We need the side upright of a wheelchair's reclining backrest, 80 a year. The backrest is a welded aluminium frame, and this piece carries it on its pivot.

Take the pivot axis as zero, with height measured up the back:
- A 10 mm shoulder screw crosses the upright at 0. The fixed pivot's face lies 0.7 mm from the upright's inner side.
- Two cross rungs, 20 mm square, butt against the inner side with their centres at 56 and 205 mm. They are welded on.
- Nothing should stand above the upper rung.

In a 2.5 g bump the pivot pushes across the upright with 300 N. Metal beside the welds can be counted on for 110 MPa only. The chair lives outdoors.

The load is small: 300 N at the pivot, 56 mm from the lower rung, bends the post by 17 N m. A 20 x 20 x 3 mm box tube has a section modulus of 1,013 mm3, so it sees 17 MPa where 110 is allowed. The same 20 mm width as the rungs lets them butt flush on a flat face, and 6061 welds to them.

The tube is sawn square at both ends, 231 mm long. Its top is at 215 mm, level with the upper rung. It runs 16 mm past the pivot, which leaves about 11 mm of metal beyond the hole.

One hole of 10.2 mm goes through both walls. The 0.2 mm of play lets the screw enter after welding, and each 3 mm wall bears on it.

The model, in CadQuery:

```python
"""Back post. It lies along x, which starts at the top end and runs down the back: the pivot axis is at x = 215."""

import cadquery as cq

LIGHT = (20, 20, 3)  # w, h, wall
TUBE_CORNER = 1
BACK_FOOT = 16
BACK_TOP = 215
PIVOT_D = 10
PIN_PLAY = 0.2

w, h, wall = LIGHT
length = BACK_FOOT + BACK_TOP

tube = cq.Workplane("YZ").rect(w, h).extrude(length).edges("|X").fillet(TUBE_CORNER)
bore = cq.Workplane("YZ").rect(w - 2 * wall, h - 2 * wall).extrude(length)
pivot = (
    cq.Workplane("XZ")
    .center(BACK_TOP, 0)
    .circle((PIVOT_D + PIN_PLAY) / 2)
    .extrude(w / 2, both=True)
)

result = tube.cut(bore).cut(pivot)
```
